Lab staff use this part in two ways: they turn it to set how hard a pump squeezes its tube, and they pull on it to swing the latch open.
- It runs on a stainless rod with an M4 × 0.7 thread that has a flat along one side.
- It presses on a plastic washer, 8.5 mm across with a 4.2 mm bore. At the basic setting the rod reaches 12.5 mm past the washer's face.
- Behind the washer is a spring of 5.8 N/mm, which pushes with 24 to 33 N.
- Adjustment is by bare or gloved fingers, about one or two turns, and must be fine enough to feel.
- Pull to open: up to 9 N, sideways to the rod.
- The rod's axis lies 10 mm above a flat deck.
- Ethanol wipes are routine. Make 5,000 a year.

Fingers have to turn it against a spring and also pull on it, so grip comes first. I make it a plain cylinder, 8 mm across and 7.5 mm long, with a diamond knurl over its length. Straight ridges would also hold against turning and against a pull sideways to the rod; the crossed ones also keep fingers from slipping off along it.

At 8 mm it leaves 6 mm of air above the deck and covers nearly all of the washer. The length gives over ten turns of M4 thread, so the loss of one side of the rod's thread to the flat does not matter at 33 N. It also leaves 5 mm of rod showing at the basic setting.

One turn moves it 0.7 mm and changes the spring by 4 N, which is fine enough to set by hand. It is knurled and tapped on 303 stainless bar, then faced to length. Chamfers of 0.4 mm at both rims take off sharp edges.

The model, in CadQuery:

```python
"""Knurled nut."""

import cadquery as cq

M4 = 4
NUT_D, NUT_L, NUT_RIBS, KNURL_DEEP, KNURL_TWIST = 8, 7.5, 24, 0.18, 45

ribs = (
    cq.Sketch()
    .circle(NUT_D / 2 + 0.05)
    .parray(NUT_D / 2 + KNURL_DEEP, 0, 360, NUT_RIBS)
    .regularPolygon(2 * KNURL_DEEP, 4, mode="s")
    .reset()
)

nut = cq.Workplane("XY").circle(NUT_D / 2).extrude(NUT_L).edges("%CIRCLE").chamfer(0.4)
for hand in (1, -1):  # diamond knurl
    knurl = cq.Workplane("XY").placeSketch(ribs).twistExtrude(NUT_L, hand * KNURL_TWIST)
    nut = nut.intersect(knurl, clean=True)
nut = nut.cut(cq.Workplane("XY").circle(M4 / 2).extrude(NUT_L))

result = nut
```
